Seal a cable entry on a robot's motor housing. A stiff 4 mm aluminium plate, 50 × 56 mm with 7 mm corners, is screwed over an opening in a painted cast pad of the same outline.

From the plate's centre, the opening is a cross: one arm 40 × 30 mm, the other 24 × 46 mm, the second figure running along the 56 mm side, with 3 mm corners. Two cable plugs pass through it. Four M4 screws stand at ±18 and ±21 mm, in blind holes in the pad.

The joint is rinsed with water every day, swings with the robot, and is opened whenever the cables are changed. We use 120 a year.

Both faces are stiff and the screws are only 36 and 42 mm apart, so solid rubber can be squeezed evenly. I choose 2 mm NBR sheet, pressed to about 1.6 mm. It evens out paint and casting faces, and can be replaced with the cables.

The outline and the cross-shaped window follow the plate and the opening, so nothing stands in the way of the plugs. The rim is 5 mm wide at its narrowest. The corners left by the cross put rubber all round each screw: 4 mm toward the window and 4.9 mm toward the edge. Water can't reach the inside along a thread.

Holes are 4.2 mm, close round the M4 screws, so these also locate the gasket. Laser cutting needs no tool, which suits 120 a year.

The part in OpenSCAD (millimetres):

```openscad
// Gland gasket.

$fn = 96;
eps = 0.01;

gasket_t = 2;
gland_plate = [50, 56, 7];  // width, height, corner radius
gland_window = [[40, 30, 3], [24, 46, 3]];
gland_plate_holes = [for (p = [[-1, -1], [1, -1], [1, 1], [-1, 1]]) [18 * p[0], 21 * p[1]]];
screw_hole_d = 4.2;

module rounded_rectangle(size) {
    r = size[2];
    offset(r = r)
        square([size[0] - 2 * r, size[1] - 2 * r], center = true);
}

// A cross, which leaves an even rim and a boss for each screw.
module gland_window() {
    for (arm = gland_window)
        rounded_rectangle(arm);
}

difference() {
    linear_extrude(height = gasket_t)
        rounded_rectangle(gland_plate);

    translate([0, 0, -eps])
        linear_extrude(height = gasket_t + 2 * eps) {
            gland_window();
            for (p = gland_plate_holes)
                translate(p)
                    circle(d = screw_hole_d);
        }
}
```
